A breaker stays closed only as long as this small prop stands under the tail of its latch, and it must slide out at a light touch even after years at rest. It rides on a moulded trip bar whose body is 16 mm wide and ends 3.8 mm above the bar's axis; the latch's tail, 17.1 mm wide, rests 8 mm above that axis and laps the prop by 0.7 mm, pressing with 25 N, or 72 N in a short circuit. The bar's return is stopped where the prop meets two 1.5 mm frame edges, 12.75 to 14.25 mm either side of the middle and 4 to 7.4 mm above the axis. Yearly need: 50,000.

Everything depends on one edge staying sharp and at the right height. The plate is 16MnCr5, 1.5 mm thick, blanked and case hardened. Its top edge is then ground, which removes 0.08 mm and sets the 8 mm height on a smooth face.

The pressure is low: 72 N / (17.1 x 0.7 mm) = 6 MPa. Hardness is there against wear and for low friction. With a friction of 0.1, the steady 25 N resists release with only 2.5 N.

The plate is T-shaped. Its upper part is 28.5 mm wide and reaches the outer faces of both frame edges, so the piece that props the latch also sets the bar's rest position, and the 0.7 mm lap depends on few dimensions. The foot is 12 mm wide, inside the bar's 16 mm body, and has a 2.5 mm hole that the moulding compound fills to lock it.

The model, in build123d:

```python
"""Latch plate."""

from build123d import *

SHEET = 1.5
TRIP_PIVOT = (54.5, 35.5)
FRAME_HALF = 12.75
LATCH_Y = 43.5


def outline(corners, radius=0.8, mode=Mode.ADD):
    """Sketch a polygon with round corners; a third number is that corner's own radius."""
    with BuildSketch(mode=Mode.PRIVATE) as shape:
        Polygon(*[c[:2] for c in corners], align=None)
        for x, y, *own in corners:
            if r := own[0] if own else radius:
                fillet(shape.vertices().sort_by_distance((x, y, 0))[0], r)
    face = shape.face()
    add(face if face.normal_at().Z > 0 else -face, mode=mode)


def holes(points, d):
    with Locations(*points):
        Circle(d / 2, mode=Mode.SUBTRACT)


stock = 0

top, half = LATCH_Y - TRIP_PIVOT[1] + stock, FRAME_HALF + SHEET
with BuildPart() as plate:
    with BuildSketch(Plane.YZ.offset(0.1)):
        outline([(-6, -2.5), (6, -2.5), (6, 4.5), (half, 4.5), (half, top), (-half, top), (-half, 4.5), (-6, 4.5)])
        holes([(0, 1.3)], 2.5)
    extrude(amount=-SHEET)

result = plate.part
```
